Inside a five-stage miniature gearbox, this intermediate gear turns freely on a fixed 0.8 mm pin that stands forward from a brass plate. It is driven at 12:35 by a 12-tooth pinion (shift 0.35) at 3.525 mm centre distance, which reaches 1.7 mm forward of the plate. It drives a 38-tooth wheel (shift -0.4) at 3.675 mm, on the opposite side, lying 1.0 to 1.95 mm forward. All are module 0.15, 20 degrees. The end of a shaft, turning slower on the same axis, faces the gear 2.15 mm from the plate, and a neighbour's hub comes within 2.87 mm of the pin's axis. The gear runs at about 105 rpm with 15 mN m, rarely 17, which puts about 23 N on the driven wheel's teeth. It is greased. The maker can't hob below module 0.3 and needs 50,000 a year.

The gear has to take 35 teeth in and give 11 out within 2.15 mm of length. Two pressed-together pieces would leave almost no hub to press on, so wheel and pinion are moulded as one from 16MnCr5 powder, sintered, reamed and case-hardened.

The wheel lies next to the plate, 0.6 mm thick, because the driving pinion reaches there and the driven wheel doesn't. Its tips are at 2.72 mm radius, 0.15 mm short of the neighbour's hub. The pinion in front is 1.25 mm long and covers the driven wheel's whole 0.95 mm face. Its shift of 0.4 strengthens the few teeth and leaves 0.28 mm of wall over the bore.

The bore is 0.83 mm, for 0.03 mm of running play. A plain nose in front and a 1.6 mm boss behind, each 0.1 mm high, take the thrust, so no tooth edge rubs on plate or shaft. Each end has 0.05 mm of float.

CAD program (build123d, mm):

```python
"""Third gear. z runs backward, toward the brass plate, whose front face lies at z = 5.2."""

import math
from build123d import *

SMALL_LEAD = 0.15
BOX_L = 9.2
MIDDLE_AT = 5.2
FINE_M, LAST_M, PRESSURE_ANGLE = 0.15, 0.2, 20  # finer than the hobs go, so the gears are moulded from powder
STAGES = [(FINE_M, 12, 25, 0.35, -0.35), (FINE_M, 9, 34, 0.45, -0.45), (FINE_M, 12, 35, 0.35, -0.35), (FINE_M, 11, 38, 0.4, -0.4), (LAST_M, 10, 26, 0.35, 0.05)]
ADDENDUM, DEDENDUM, TIP_LAND = 1.0, 1.25, 0.4  # in modules; a tip is cut back until it is this wide
BACKLASH = 0.03
THIRD_PINION, THIRD_WHEEL = (3.2, 4.45), (4.45, 5.05)
GEAR_FLOAT, GEAR_BOSS_D, NOSE_L = 0.05, 1.6, 0.1  # each gear thrusts on a plain nose in front and a boss behind
PIN_D = 0.8
RUN_PLAY = 0.03
SLIP = 0.02


def polar(r, degrees):
    return (r * math.cos(math.radians(degrees)), r * math.sin(math.radians(degrees)))


GEAR_BORE = PIN_D + RUN_PLAY
HANGING = (Align.CENTER, Align.CENTER, Align.MAX)


def involute(angle):
    return math.tan(angle) - angle


def half_tooth(module, teeth, shift, radius, thinned=0.0):
    """Half the angle, in radians, that a spur tooth spans at this radius."""
    alpha, pitch_r = math.radians(PRESSURE_ANGLE), module * teeth / 2
    thick = module * (math.pi / 2 + 2 * shift * math.tan(alpha)) - thinned
    return thick / (2 * pitch_r) + involute(alpha) - involute(math.acos(min(1, pitch_r * math.cos(alpha) / radius)))


def tip_radius(module, teeth, shift, thinned):
    radius = module * (teeth / 2 + shift + ADDENDUM)
    while 2 * radius * half_tooth(module, teeth, shift, radius, thinned) < TIP_LAND * module:
        radius -= module / 100
    return radius


def foot_radius(module, teeth, shift, thinned, root_r, base_r):
    """Where the flanks run into a fully rounded root: the circle that touches both of them and the root circle."""
    round_r = 0
    for _ in range(20):
        centre_r = root_r + round_r
        unwound = math.sqrt(max(centre_r ** 2 - base_r ** 2, 0))
        if unwound > round_r:
            round_r = base_r * (math.pi / teeth - half_tooth(module, teeth, shift, centre_r, thinned))
        else:
            round_r = centre_r * math.sin(math.pi / teeth - half_tooth(module, teeth, shift, base_r, thinned))
    return math.hypot(base_r, unwound - round_r) if unwound > round_r else math.sqrt(centre_r ** 2 - round_r ** 2)


def spur_outline(module, teeth, shift, thinned=BACKLASH / 2):
    """Involute teeth with round roots; the first tooth points along +x."""
    base_r, root_r = module * teeth / 2 * math.cos(math.radians(PRESSURE_ANGLE)), module * (teeth / 2 + shift - DEDENDUM)
    tip_r, foot_r = tip_radius(module, teeth, shift, thinned), foot_radius(module, teeth, shift, thinned, root_r, base_r)
    radial = base_r - foot_r > module / 10
    start_r = base_r if radial else foot_r
    flank = [(r, math.degrees(half_tooth(module, teeth, shift, r, thinned))) for r in (start_r, (start_r + tip_r) / 2, tip_r)]
    foot, step, edges = flank[0][1], 360 / teeth, []
    for at in (k * step for k in range(teeth)):
        rise, fall = [polar(r, at - half) for r, half in flank], [polar(r, at + half) for r, half in flank]
        edges += [Edge.make_three_point_arc(*rise), Edge.make_three_point_arc(*fall), Edge.make_line(rise[2], fall[2])]
        edges.append(Edge.make_three_point_arc(polar(foot_r, at + foot), polar(root_r, at + step / 2), polar(foot_r, at + step - foot)))
        if radial:
            edges += [Edge.make_line(polar(foot_r, at - foot), rise[0]), Edge.make_line(fall[0], polar(foot_r, at + foot))]
    return Face(Wire(edges))


def pinion_outline(stage):
    module, teeth, _, shift, _ = STAGES[stage]
    return spur_outline(module, teeth, shift)


def wheel_outline(stage):
    module, _, teeth, _, shift = STAGES[stage]
    return spur_outline(module, teeth, shift)


stage = 2
pinion_span = THIRD_PINION
wheel_span = THIRD_WHEEL
bore_d = GEAR_BORE
plate_at = MIDDLE_AT

module, teeth, _, shift, _ = STAGES[stage + 1]
with BuildPart() as gear:
    for outline, (start, end) in ((pinion_outline(stage + 1), pinion_span), (wheel_outline(stage), wheel_span)):
        extrude(outline.moved(Pos(0, 0, start)), amount=end - start, dir=(0, 0, 1))
    with Locations((0, 0, pinion_span[0])):
        Cylinder(module * (teeth / 2 + shift - DEDENDUM) - SLIP, NOSE_L, align=HANGING)
    with Locations((0, 0, plate_at - GEAR_FLOAT)):
        Cylinder(GEAR_BOSS_D / 2, plate_at - GEAR_FLOAT - wheel_span[1], align=HANGING)
        CounterSinkHole(bore_d / 2, bore_d / 2 + SMALL_LEAD, BOX_L, 90)

result = gear.part
```
